Lower half of the head at the end of a drone's washing lance. Datum: where the nozzle's swivel axis crosses the lance's axis; x forward, z up. The halves part at z = 0.

- Rear: a collar's spigot, 26 across in front of a 29 mm shoulder, from x −159 to −142, with an M3 thread facing down at −148.
- Swivel: two ball bearings, 9 outside and 4 wide, their inner faces 13.5 either side of the centre. Each half holds half of each bearing.
- Upper half: 46 wide from x −143 to −100, 30 to −20, 41 to 9, then 44. Its 2.2 mm screws come down at (−134, −18.5), (−108, −18.5), (−12, ±17.3) and (8, ±17.3).
- Inside move a hose, 12 over its guard, a carrier of 28 diameter that swings ±30°, and a link that reaches 14.2 below the axis at y −9.5 to −12. The servo that drives the link sits in the upper half; its horn dips 3 below the axis at x −112, y −6 to −9.5.
- Recoil: 50 N back through the bearings.
- Constant spray. 100 a year.

The bearings must sit true while everything round them is only a cover. I sinter the half in PA12 with 2 mm walls, and bore the two 9 mm seats afterwards with both halves screwed together. Seats that are blind behind 2.5 mm of side wall and sintered at full size would give a boring bar no way through and nothing to cut. So the 6.8 mm holes beyond the seats run right through both side walls, and the seats are sintered at 8 mm, as the model has them; a 6 mm boring bar then passes through both, takes its bit through the open front and cuts each seat outward to its shoulder. I ask the upper half's designer for the same 6.8 mm holes and 8 mm seats. The holes stay open and let spray at the bearings' outer faces, as the open front does at the inner ones. Around each seat a 12.4 mm boss backs the bearing.

Splitting the head on the lance's axis lets bearings, hose and link be laid in from one side before it closes. The outline follows what is inside: wide round the servo, a 30 mm waist round the hose, and wide again round the carrier. Round the carrier the floor lies 17.5 mm under the axis, so the link's eye clears it by 3.3 mm.

Half of a long slot in each side of the waist leaves the hose in view. Six 6 mm pillars take the thread-forming screws in 1.7 mm holes. The rear end is a half shell round the spigot, with one M3 screw from below. Its end face stands against the collar's shoulder, so recoil goes straight into the collar.

Behind the waist the floor lies 2 mm lower than in it, and some 3 ml of spray would stand there; a 3 mm hole through the floor at x −137, y 0 drains it.

The model, in FreeCAD:

```python
"""Head bottom. Here x counts from a point 678 mm behind the swivel's axis: the brief's x = 0 is SWIVEL_X."""

import math
import FreeCAD as App
import Part
from FreeCAD import Vector

SEAM = 0.3
DIMPLE = (3, 0.6)
HEAD_X = 519
COLLAR_SCREW_X = 530
REAR_BLOCK, WAIST, FRONT_BLOCK, FLANGE = (535, 578, 23, 20), (15, 18), (658, 687, 20.5, 19.5), (690, 22, 22)  # stations, half width, half height
HEAD_WALL, SLOT_HALF = 2, 7
HEAD_EAR = (8, 25)
HEAD_DIMPLE_AT = (664, 7.5)
HEAD_DRAIN = (541, 3)  # station, diameter
HEAD_SCREWS = [(544, -18.5), (570, -18.5), *[(x, s * 17.3) for x in (666, 686) for s in (1, -1)]]
SERVO = (35, 13, 26)
SERVO_AT = (566, 11.5)
SERVO_FLOOR = -20.5
SERVO_LUGS, SERVO_LUG_D, SERVO_LUG_Z = [(547, -9.5), (578.5, 8.5)], 7, (5, 7)  # station and side
SWIVEL_X = 678
TRUNNION_Z = 13.5
SWIVEL_BEARING = (9, 4)  # outside diameter and width of a 684
SEAT_STOCK = 1  # on the seats' diameter; bored away with both halves screwed together
CLEAR = {2.5: 2.9, 3: 3.4, 4: 4.5, 5: 5.5}
PILOT = {2.2: 1.7, 2.9: 2.3}  # for thread-forming screws
X, Y, Z = Vector(1, 0, 0), Vector(0, 1, 0), Vector(0, 0, 1)


def outline(x, ys, zs, radius):
    """A rectangle with round corners, square to the x axis."""
    (y0, y1), (z0, z1) = sorted(ys), sorted(zs)
    centres = [(y1 - radius, z0 + radius), (y1 - radius, z1 - radius), (y0 + radius, z1 - radius), (y0 + radius, z0 + radius)]
    arcs = []
    for i, (y, z) in enumerate(centres):
        angles = [math.radians(90 * i + a) for a in (-90, -45, 0)]
        arcs.append([Vector(x, y + radius * math.cos(a), z + radius * math.sin(a)) for a in angles])
    edges = []
    for arc, following in zip(arcs, arcs[1:] + arcs[:1]):
        edges.append(Part.Arc(*arc).toShape())
        edges.append(Part.LineSegment(arc[2], following[0]).toShape())
    return Part.Wire(edges)


def prism(ys, zs, start, end, radius):
    return Part.Face(outline(start, ys, zs, radius)).extrude(X * (end - start))


def block(xs, ys, zs):
    return Part.makeBox(xs[1] - xs[0], ys[1] - ys[0], zs[1] - zs[0], Vector(xs[0], ys[0], zs[0]))


def rod(at, along, d, start, end):
    return Part.makeCylinder(d / 2, end - start, Vector(*at) + along * start, along)


HEAD_SPIGOT = 26
HEAD_COLLAR_END = 536


def head_box(start, end, half, high, wall, radius=2.5):
    return prism((wall - half, half - wall), (wall - high, high - wall), start, end, max(radius - wall, 0.6))


def head():
    """Both halves of the nozzle head, about the lance's axis."""
    (a, b, half, high), (c, d, front_half, front_high), w = REAR_BLOCK, FRONT_BLOCK, HEAD_WALL
    sections = [
        outline(x, (-wide, wide), (-tall, tall), radius)
        for x, wide, tall, radius in ((HEAD_X, 16, 16, 8), (a, half, high, 2.5))
    ]
    body = Part.makeLoft(sections, True, False)
    body = body.fuse(head_box(a, b, half, high, 0))
    body = body.fuse(head_box(b, c, *WAIST, 0))
    body = body.fuse(head_box(c, d, front_half, front_high, 0))
    body = body.fuse(head_box(d, FLANGE[0], *FLANGE[1:], 0))
    for s in (1, -1):
        body = body.fuse(prism((s * FLANGE[1], s * (FLANGE[1] - HEAD_EAR[0])), (-HEAD_EAR[1], HEAD_EAR[1]), d, FLANGE[0], 3))
        for z in (HEAD_DIMPLE_AT[1], -HEAD_DIMPLE_AT[1]):
            body = body.cut(rod((HEAD_DIMPLE_AT[0], s * front_half, z), Y * -s, DIMPLE[0], -1, DIMPLE[1]))
    body = body.fuse(block((b - 1, 604), (-13, 13), (WAIST[1] - 1, high)))  # hood
    body = body.cut(head_box(a + 3, b - w, half, high, w))
    body = body.cut(head_box(b - w - 1, c + w + 1, *WAIST, w))
    body = body.cut(head_box(c + w, FLANGE[0] + 1, front_half, front_high, w))
    body = body.cut(block((b - w - 1, 602), (-11, 11), (0, high - w)))
    body = body.cut(block((b + 2, c + w + 1), (-WAIST[0] - 3.5, WAIST[0] + 3.5), (-SLOT_HALF, SLOT_HALF)))
    body = body.cut(rod((0, 0, 0), X, HEAD_SPIGOT + 0.2, HEAD_X - 1, HEAD_COLLAR_END + 0.3))
    body = body.cut(rod((0, 0, 0), X, 22, HEAD_X, a + 4))
    for s in (1, -1):
        body = body.fuse(rod((SWIVEL_X, 0, 0), Y * s, 12.4, TRUNNION_Z + 0.5, front_half - 0.5))  # bearing seats, half in each half
        body = body.cut(rod((COLLAR_SCREW_X, 0, 0), Z * s, CLEAR[3], 0, 30))
        body = body.cut(rod((COLLAR_SCREW_X, 0, 0), Z * s, 6.4, 17, 30))
    for x, y in HEAD_SCREWS:
        tall = (high if x < b else front_high) - 1
        body = body.fuse(rod((x, y, 0), Z, 6, -tall, tall))
        body = body.cut(rod((x, y, 0), Z, 4.5, 8, 30))
        body = body.cut(rod((x, y, 0), Z, 2.5, 0, 9))
        body = body.cut(rod((x, y, 0), Z, PILOT[2.2], -9.5, 0))
    for s in (1, -1):
        body = body.cut(rod((SWIVEL_X, 0, 0), Y * s, SWIVEL_BEARING[0] - SEAT_STOCK, 10, TRUNNION_Z + SWIVEL_BEARING[1]))
        body = body.cut(rod((SWIVEL_X, 0, 0), Y * s, 6.8, 10, front_half + 1))  # way for the boring bar
    for x, y in SERVO_LUGS:  # the servo's bosses
        body = body.fuse(rod((x, y, 0), Z, SERVO_LUG_D, SERVO_LUG_Z[1], high - 1))
        body = body.cut(rod((x, y, 0), Z, PILOT[2.9], 0, high - 3))
    end = SERVO_AT[0] + 8
    return body.cut(block((end - SERVO[0] - SEAM, end + SEAM), (-SERVO_FLOOR - SERVO[2] - SEAM, SEAM - SERVO_FLOOR), (SERVO_LUG_Z[0], SERVO_AT[1] + SERVO[1] / 2 + 0.2)))


bottom = head().common(block((HEAD_X - 5, FLANGE[0] + 5), (-40, 40), (-40, 0)))
bottom = bottom.cut(rod((HEAD_DRAIN[0], 0, -REAR_BLOCK[3]), Z, HEAD_DRAIN[1], -1, HEAD_WALL + 1))  # drain

result = bottom.removeSplitter()
Part.show(result)
```
